Twenty of these stand side by side on the drum of a bale cutter's rotor, 64 mm apart, and hold its knives. Datum: the rotor's axis.

- Drum: steel tube, 280 mm outside; the part is fixed to it for good.
- Knives: 3 mm thick and 72 mm wide, one on each face of the part, from 160 mm radius out to 250 mm. Two M10 bolts, 36 mm apart across the knife, pass at 179 mm radius.
- There must be spare knife places round the drum, and the part must be in balance by itself.
- A fixed toothed plate reaches in to 212 mm radius.
- Load: 450 N m of peak torque on one knife, which is 1.8 kN at its tip; 380 rpm.
- 3,000 a year.

At 3,000 a year the holder should be one flat piece with no second operation before welding. It is laser-cut from 8 mm S355: a ring that slides over the drum with 0.15 mm all round, with the knife seats as lugs on it.

Three lugs at 120° balance each other and give two spare places. Each reaches 200 mm radius at its corners, 12 mm inside the toothed plate. The ring's rim is at 155 mm, so it stays 5 mm below the knives' roots.

A blow at the tip acts 71 mm outside the bolts: 1,800 x 71 / 36 = 3.55 kN on each bolt along the knife. Each also takes half the blow, 0.9 kN, across the knife, which makes 3.7 kN in all. In 8 mm plate that bears at 46 MPa. A lug is 70 mm wide at its tip and broadens toward the drum, where the bending is greatest. It is powder-coated with the rotor.

The model, in CadQuery:

```python
"""Knife holder."""

import cadquery as cq

PLATE_T = 8
WELD_GAP = 0.15  # between a ring and the tube that it is welded to; the rings are cut to the tube as measured
CLEAR = {5: 5.5, 6: 6.6, 8: 9, 10: 11, 12: 13.5, 14: 15.5, 16: 17.5, 24: 25}  # clearance holes
DRUM_D = 280
HOLDER_SEATS = 3
HOLDER_R = 155
HOLDER_LUG = 198
BLADE_W = 72
KNIFE_BOLT_R, KNIFE_BOLT_GAP = 179, 36

lug = (
    cq.Workplane("XY")
    .polyline([
        (DRUM_D / 2 - 15, -BLADE_W / 2 - 18),
        (HOLDER_LUG, -BLADE_W / 2 + 1),
        (HOLDER_LUG, BLADE_W / 2 - 1),
        (DRUM_D / 2 - 15, BLADE_W / 2 + 18),
    ])
    .close()
    .extrude(PLATE_T / 2, both=True)
    .edges("|Z and >X")
    .fillet(10)
    .faces(">Z")
    .workplane(origin=(0, 0, 0))
    .pushPoints([(KNIFE_BOLT_R, -KNIFE_BOLT_GAP / 2), (KNIFE_BOLT_R, KNIFE_BOLT_GAP / 2)])
    .hole(CLEAR[10])
)

holder = cq.Workplane("XY").circle(HOLDER_R).extrude(PLATE_T / 2, both=True)
for k in range(HOLDER_SEATS):  # three seats: 60 on the whole rotor
    holder = holder.union(lug.rotate((0, 0, 0), (0, 0, 1), k * 360 / HOLDER_SEATS))
holder = holder.faces(">Z").workplane(origin=(0, 0, 0)).hole(DRUM_D + 2 * WELD_GAP)

result = holder
```
